A screw feeder stands on a small platform over a steel deck, between two moving tables. Two identical supports, front and rear, hold the platform up. The feeder must be adjustable by 4 mm either way from front to back, and by 3 mm in height.

Datum: the deck's top and the platform's end face. That face is 140 mm wide, with three M5 threads 52 mm apart, 94 mm above the deck. The platform's top plate overhangs the face, its underside 112 mm above the deck. The deck has two M6 threads, 60 mm apart and 22 mm out from the face; their washers are 18 mm wide. The tables pass 86 mm either side of the middle. Behind the rear support a rubber cable grommet sits in the deck, midway between the two M6 threads and centred 52 mm out from the face; its rim is 30 mm wide and stands 2 mm high.

The more heavily loaded support carries up to 95 N when the screw head presses on the feeder. 240 a year.

A bent angle gives a face for the platform and a foot for the deck in one piece. It is laser-cut from 3 mm S235, bent once and zinc plated. It is 140 mm wide, like the platform's end, and so stays 16 mm clear of the tables.

Both adjustments are slots. The foot's are 7 × 15 mm, which lets an M6 screw move 4 mm either way. The upright's three are 5.5 × 22 mm and allow 8 mm up. Downward, the overhanging plate meets the top of the leg after 3 mm, since the leg is 109 mm high under a plate at 112 mm.

The foot is 36 mm long. With the slot at its limit the washer reaches 22 + 4 + 9 = 35 mm, so it still lies wholly on metal. But the grommet's rim starts 52 − 15 = 37 mm from the face, so a rear foot with a straight edge would meet it after 1 mm, and the feeder would miss 3 of the 4 mm it needs toward the rear. The middle of the foot's free edge therefore has a notch 24 mm wide and 5 mm deep, which leaves 37 − (36 − 5 + 4) = 2 mm to the rim at full travel. The notch ends 12 mm from the middle and the washers begin at 30 − 9 = 21 mm, so it takes no metal from under them. At the bend, 95 N acting at most 26 mm from the screws gives 2,470 / (140 × 3² / 6) = 12 MPa.

The model, in OpenSCAD:

```openscad
// Stand leg.

$fn = 96;

PLATE = 3;
CLEAR = 5.5;  // M5
CLEAT_L = 140;
LEG_H = 109;
LEG_FOOT = 36;
LEG_SLOT_XS = [-52, 0, 52];
LEG_SLOT_Z = 94;
LEG_SCREWS = [[-30, 22], [30, 22]];
LEG_SHIFT = 4;
LEG_NOTCH_W = 24;  // room for the cable grommet behind the rear leg
LEG_NOTCH_D = 5;
eps = 0.01;

// Opening with round corners; a slot, where r is half the width.
module window(w, h, r, depth) {
    translate([0, 0, -eps])
        linear_extrude(depth + 2 * eps)
            hull()
                for (x = [-1, 1], y = [-1, 1])
                    translate([x * (w / 2 - r), y * (h / 2 - r)])
                        circle(r);
}

// Bent sheet, centred on the YZ plane: an upright and a foot, with the bend at the origin.
module folded(height, foot, length, t) {
    bend = 2 * t;  // outer radius; the inner one is t
    steps = $fn / 4;
    outer = [for (i = [0 : steps]) let (a = 180 + 90 * i / steps)
        [bend + bend * cos(a), bend + bend * sin(a)]];
    inner = [for (i = [0 : steps]) let (a = 270 - 90 * i / steps)
        [bend + t * cos(a), bend + t * sin(a)]];

    rotate([90, 0, 90])
        linear_extrude(length, center = true)
            polygon(concat([[0, height]], outer, [[foot, 0], [foot, t]], inner, [[t, height]]));
}

difference() {
    folded(LEG_H, LEG_FOOT, CLEAT_L, PLATE);

    for (x = LEG_SLOT_XS)
        translate([x, PLATE, LEG_SLOT_Z])
            rotate([90, 0, 0])
                window(CLEAR, 22, CLEAR / 2, PLATE);

    for (p = LEG_SCREWS)
        translate(p)
            window(7, 7 + 2 * LEG_SHIFT, 3.5, PLATE);

    translate([0, LEG_FOOT, 0])
        window(LEG_NOTCH_W, 2 * LEG_NOTCH_D, 2, PLATE);
}
```
